Two hot metal blocks, 50 mm tall and together up to 152 x 95 mm, stand on a heated plate. This part surrounds them, keeps spills off the wiring below and closes the gap to the plastic case. Heights are from the plate's top, and everything is centred on the well.
- Plate: at 130 °C, or 150 °C in a fault. It has a groove 2.5 mm deep, between rectangles of 152.3 x 96.3 and 158.7 x 102.7 mm.
- Case: opening 173.8 x 114.8 mm, underside at 44.3 mm, top at 46.8 mm.
- Gasket: a sponge ring, 173 x 114 mm inside and 4 mm wide, squeezed to 2.8 mm against the case's underside. It pushes down with about 50 N.
- Room: 166 x 122 mm up to 37.5 mm, where insulation ends; above that, 186 x 124 mm under the case.
As little heat as possible should climb to the case. A hand may lean on it with 100 N. It meets water and 70% ethanol. We build 1,500 a year.

A joint in the wet wall could leak onto the wiring, so rim and wall are one moulding. PPS-GF40 stands the 150 °C fault and conducts poorly: 0.3 W/mK x 0.51 m x 0.0025 m / 0.047 m = 0.008 W/K from plate to rim. Far more comes from the sides of the largest blocks, across about 1.2 mm of air: 0.03 W/mK x 0.5 m x 0.047 m / 0.0012 m = 0.6 W/K. So the wall and the top's inner edge run nearly as hot as the blocks and can burn a hand. No wall this close to the blocks stays cool, so the case must carry the hot-surface warning symbol beside its opening. What slows the heat on its way to the case is the top, 2.5 mm thick: 0.3 W/mK x 0.54 m x 0.0025 m / 0.006 m = 0.07 W/K, and after it the gasket and the air gap.

The wall is 2.5 mm thick. Its foot stands in the plate's groove with 0.35 mm on each side for silicone adhesive. Inside, the well measures 153 x 97 mm at the foot, which leaves 1 and 2 mm of play round the largest blocks. One degree of draft widens it upwards, which frees the mould's core and helps the blocks in, as does the rounded mouth.

The top passes through the case's opening with 0.4 mm to spare and steps down to a lap 4.2 mm wide, 41.5 mm above the plate, where the gasket lies. Under the top it is hollow. Left solid, it would be about 9 mm thick at the ends and would sink and warp beside the 2.5 mm wall.

CAD program (build123d, mm):

```python
"""Rim. The rim runs down as the well's wall, so that the wet side has no joint above the plate."""

from functools import cache
from math import radians, tan
from build123d import *

WALL = 2.5
DRAFT = 1
TOP = 102
FOOT_H = 10
FLOOR = FOOT_H + WALL
WELL, WELL_R, MOUTH_R = (153, 97), 1, 1  # at its floor; it also takes two heat blocks of 95 x 76
RIM = (173, 114)
RIM_PROUD = 0.5
RIM_T = 2.5
RIM_LAP = 4.2
GASKET_ROOM = 2.8
SEAL_DEPTH = 2.5
SPACER_H = 15
CHASSIS_T = 1.21
CHASSIS_UNDER = FLOOR + SPACER_H
CHASSIS_TOP = CHASSIS_UNDER + CHASSIS_T
PLATE, PLATE_UNDER = (165, 120, 11.5), CHASSIS_TOP + SPACER_H
PLATE_TOP = PLATE_UNDER + PLATE[2]
RIM_H = TOP + RIM_PROUD - PLATE_TOP + SEAL_DEPTH


def well(grow=0):
    """The well, from the rim's top at z = 0 down into the plate's groove."""
    grow += RIM_H * tan(radians(DRAFT))
    with BuildPart(mode=Mode.PRIVATE) as part:
        with BuildSketch():
            RectangleRounded(WELL[0] + 2 * grow, WELL[1] + 2 * grow, WELL_R + grow)
        extrude(amount=-RIM_H, taper=DRAFT)
    return part.part


LAP_TOP = -RIM_PROUD - WALL - GASKET_ROOM
LAP_UNDER = LAP_TOP - RIM_T


@cache
def rim_outside():
    """The top lies on z = 0; the lap goes under the case's top."""
    with BuildPart() as outside:
        with BuildSketch(Plane.XY.offset(LAP_TOP)):
            RectangleRounded(*RIM, 0.6)
        extrude(amount=-LAP_TOP, taper=DRAFT)
        with BuildSketch(Plane.XY.offset(LAP_TOP)):
            RectangleRounded(RIM[0] + 2 * RIM_LAP, RIM[1] + 2 * RIM_LAP, 2)
        extrude(amount=-RIM_T)
        add(well(), mode=Mode.SUBTRACT)
        fillet(outside.faces().sort_by(Axis.Z)[-1].inner_wires()[0].edges(), MOUTH_R)
    return outside.part


with BuildPart() as rim:
    add(rim_outside())
    with BuildSketch(Plane.XY.offset(LAP_UNDER)):
        RectangleRounded(RIM[0] - 2 * RIM_T, RIM[1] - 2 * RIM_T, 0.6)
    extrude(amount=-RIM_T - LAP_UNDER, taper=DRAFT, mode=Mode.SUBTRACT)
    add(split(well(RIM_T) - well(), Plane.XY.offset(-RIM_T), Keep.BOTTOM, mode=Mode.PRIVATE))

result = rim.part
```
